- One of a pair that stiffens the corner between a lift carriage's upright back plate and the cross tube behind it.
- Datum: the corner where the plate's rear face meets the tube's top.
- The plate is 12 mm thick and rises 455 mm from there.
- The tube is 60 mm deep and 140 mm high, wall 5 mm, outer corners rounded to 10 mm.
- The pair's middles stand at x = ±54. Screw washers on the plate start at x = ±67; a motor behind the tube reaches x = ±41.
- A 12 mm shaft of the safety gear crosses behind both ribs, its axis 36 mm behind the plate's rear face and 277 mm above the datum.
- Load: 211 kg hanging up to 358 mm behind the plate, shared by the pair, two million times.
- 80 a year, painted with the carriage.

The hanging load turns the tube's rear edge down, with 2,070 N x 0.358 m = 0.74 kN m, or 370 N m for each rib. A rib that stopped on the tube's top would pull on a thin 5 mm face. Mine reaches across the top and 70 mm down the rear wall, so the pull enters that wall in its own plane. It is about 370 / 0.065 = 5.7 kN, and the tail's root of 14 x 8 mm carries it at about 50 MPa on average.

The inner corner is rounded to 10 mm like the tube, with 0.6 mm of play for fitting. Upward the rib runs 400 mm along the plate and tapers to 10 mm, through a wide 100 mm curve, so the stiffness fades out instead of ending at a hard point.

At 8 mm thick it passes between motor and washers. Where the shaft crosses, the taper is down to 23 mm deep and clears it by about 7 mm. S355 plate, cut by laser, is ready to weld.

The part in CadQuery (millimetres):

```python
"""Back rib, drawn lying on its side: from the datum corner x runs back from the plate, y up, and z across the carriage (the brief's x)."""

import cadquery as cq

FRAME_TUBE = 60
FRAME_WALL = 5
RIB_T = 8
RIB_H = 400
RIB_RIM, RIB_TAIL = 15, 70  # each rib reaches over the front tube and is welded down its rear wall

rear = FRAME_TUBE + 0.6
rib = (
    cq.Workplane("XY")
    .polyline([(0, 0), (rear, 0), (rear, -RIB_TAIL), (rear + RIB_T, -RIB_TAIL), (FRAME_TUBE + RIB_RIM, 0),
               (45, 75), (10, RIB_H), (0, RIB_H)])
    .close()
    .extrude(RIB_T)
    .edges(cq.selectors.NearestToPointSelector((rear, 0, RIB_T / 2))).fillet(2 * FRAME_WALL)
    .edges(cq.selectors.NearestToPointSelector((FRAME_TUBE + RIB_RIM, 0, RIB_T / 2))).fillet(20)
    .edges(cq.selectors.NearestToPointSelector((45, 75, RIB_T / 2))).fillet(100)
)

result = rib
```
